Two drive motors lie across the hull of a driverless truck, on one axis 80 mm above the floor. This part closes the hull beneath them against dust and floor debris.

- Motors: 104 mm in diameter; they must not touch the part.
- Behind: a 4 mm steel floor sheet, underside 48 mm above the floor, ending 59 mm behind the motor axis.
- In front: a 4 mm steel pan, underside 32 mm above the floor, starting 59 mm ahead of the axis.
- Sides: the hull walls' outer faces are 492 mm apart, and other parts bolt flat against them. Beneath the motors the walls are open; the plates of the wheel drives, bolted on there, cover the openings down to 20 mm above the floor. From 45 mm ahead of the axis the lower edge of these plates climbs forward at 45°.
- Nothing may hang lower than 20 mm above the floor.
- It becomes a permanent part of the painted steel hull and carries no working load.
- 300 a year.

The motors reach down to 28 mm and the limit is 20 mm, so the sheet and its gap share 8 mm. I use 1.5 mm S235, with its underside at 23.5 mm. That leaves 3 mm under the motors and 3.5 mm above the limit.

The two neighbours sit at different heights, so the plate is a shallow tray with four bends. It rises at 45° behind to a narrow lip under the floor sheet, and more gently in front to a 16 mm lip under the pan. Both lips lie flat against steel and are welded there, and the plate is then coated with the hull.

It is 490 mm wide, 1 mm short of each wall's outer face, so it cannot hold off the parts that bolt there. That leaves a 1 mm slit between each end and the drive's plate and, in front, where that plate's edge climbs past the sheet, a wedge 14 mm long and up to 4 mm high. Dust would come in through both, so I fill them with a bead of elastic sealant. It is laid once the drive is bolted on and before its wheel is fitted, and renewed whenever a drive comes out. Under the sheet it lies in the corner against the drive's plate, at most 3 mm deep, and so stays 20.5 mm above the floor. Laser cutting and folding need no tool of their own at 300 a year.

The model, in build123d:

```python
"""Belly plate.

x runs across the hull, y forward and z up from the floor; the motors' axis lies at y = 337, z = 80.
"""

from build123d import *

FRAME_T = 4
WALL_IN = 242
WALL_OUT = WALL_IN + FRAME_T
FLOOR_Z = 48
FLOOR_FRONT = 278
PAN_Z = 32
DRIVE_WEBS = (274, 396)
BELLY_Z, BELLY_T = 23.5, 1.5
AXLE_Y = 337
Z = Vector(0, 0, 1)


def outline(*corners):
    """A closed outline through corners (u, v) or (u, v, radius)."""
    with BuildSketch() as sketch:
        Polygon(*[c[:2] for c in corners], align=None)
        for u, v, radius in [c for c in corners if len(c) == 3]:
            fillet(sketch.vertices().sort_by_distance((u, v, 0))[0], radius)
    return sketch.sketch


def folded(middle, thickness, radius):
    """The section of a folded sheet, from the line through its middle and the inside radius of its bends."""
    points = [Vector(*p) for p in middle]
    ways = [(b - a).normalized() for a, b in zip(points, points[1:])]
    skins = {1: [], -1: []}
    for point, before, after in zip(points, [ways[0], *ways], [*ways, ways[-1]]):
        mitre, turn = Z.cross(before + after) / (1 + before.dot(after)), before.cross(after).Z
        for side, skin in skins.items():
            corner = point + mitre * side * thickness / 2
            skin.append((corner.X, corner.Y, radius + thickness * (turn * side < 0)) if abs(turn) > 1e-6 else (corner.X, corner.Y))
    return outline(*skins[1], *reversed(skins[-1]))


rear, low, front = (z - BELLY_T / 2 for z in (FLOOR_Z, BELLY_Z + BELLY_T, PAN_Z))
with BuildPart() as plate:
    section = [(FLOOR_FRONT - 11, rear), (FLOOR_FRONT - 2, rear), (AXLE_Y - 38, low), (AXLE_Y + 43, low), (DRIVE_WEBS[1] + 8, front), (DRIVE_WEBS[1] + 24, front)]
    extrude(Plane.YZ * folded(section, BELLY_T, BELLY_T), WALL_OUT - 1, both=True)  # sealant fills the gap at each end

result = plate.part
```
